Four of the robot's gearboxes start with the same pinion on the motor's shaft: both wheels, the roller and the side brush. That makes 1,200,000 a year, so one part must suit all four.

The shaft is 2 mm thick and knurled, and ends 5.9 mm from the motor's face; the motor's boss takes up the first 1.7 mm. The pinion drives an acetal wheel of module 0.5 with a 20 degree pressure angle and a profile shift of -0.3. This has 48 teeth at a centre distance of 15 mm, or 60 teeth at 18 mm. Its teeth lie between 2.6 and 5.1 mm from the motor's face.

The highest torque is 22 mN m, when the roller jams. The fastest motor runs at about 12,800 rpm. The gears are greased and closed in, and should run quietly.

Both centre distances leave the pinion a pitch diameter of 6 mm, so it has 12 teeth of module 0.5. So few teeth would be undercut at 20 degrees. A profile shift of +0.3 avoids that, and it cancels the wheel's -0.3, so the centre distances stay standard.

At the jam torque the tooth force is 22 / 3 = 7.3 N, and the root stress 7.3 / (2.5 x 0.5 x 0.3) = about 20 MPa. Moulded PA6 bears that. It also runs more quietly than metal, and wears less against acetal than acetal on itself.

The pinion is 3.6 mm long. Set 2.2 mm from the motor's face, it overlaps the wheel's teeth at both ends and clears the boss. Its bore is 1.96 mm, so it presses onto the shaft and the knurl bites in. Between bore and tooth root 1.5 mm of plastic remains to hold that grip. Being plain from end to end, it pushes straight out of its cavity.

The model, in CadQuery:

```python
"""Motor pinion. z = 0 is its end toward the motor, 2.2 mm from the motor's face."""

from math import acos, cos, degrees, pi, radians, sin, tan
import cadquery as cq

PINION = (0.5, 12, 0.3)
BACKLASH = 0.1  # modules off each tooth
PIN_D = 2


def polar(r, angle):
    return r * cos(radians(angle)), r * sin(radians(angle))


def evenly(count):
    return [k * 360 / count for k in range(count)]


def pitch_r(gear):
    return gear[0] * gear[1] / 2


def tip_r(gear):
    return pitch_r(gear) + gear[0] * (1 + gear[2])


def teeth(gear):
    """An involute gear with a tooth on +x."""
    m, z, shift = gear
    pressure = radians(20)
    base, tip, root = pitch_r(gear) * cos(pressure), tip_r(gear), pitch_r(gear) - m * (1.25 - shift)

    def half(r):
        roll = acos(min(1, base / r))
        return degrees((pi / 2 + 2 * shift * tan(pressure) - BACKLASH) / z + tan(pressure) - pressure - tan(roll) + roll)

    middle = (base + tip) / 2
    outline = cq.Workplane("XY")
    for a in evenly(z):
        foot = polar(root, a - half(base))
        outline = outline.lineTo(*foot) if a else outline.moveTo(*foot)
        outline = (
            outline.lineTo(*polar(base, a - half(base)))
            .threePointArc(polar(middle, a - half(middle)), polar(tip, a - half(tip)))
            .lineTo(*polar(tip, a + half(tip)))
            .threePointArc(polar(middle, a + half(middle)), polar(base, a + half(base)))
            .lineTo(*polar(root, a + half(base)))
        )
    return outline.close()


def make_motor_pinion():
    return teeth(PINION).extrude(3.6).faces(">Z").workplane(origin=(0, 0, 0)).hole(PIN_D - 0.04)


result = make_motor_pinion()
```
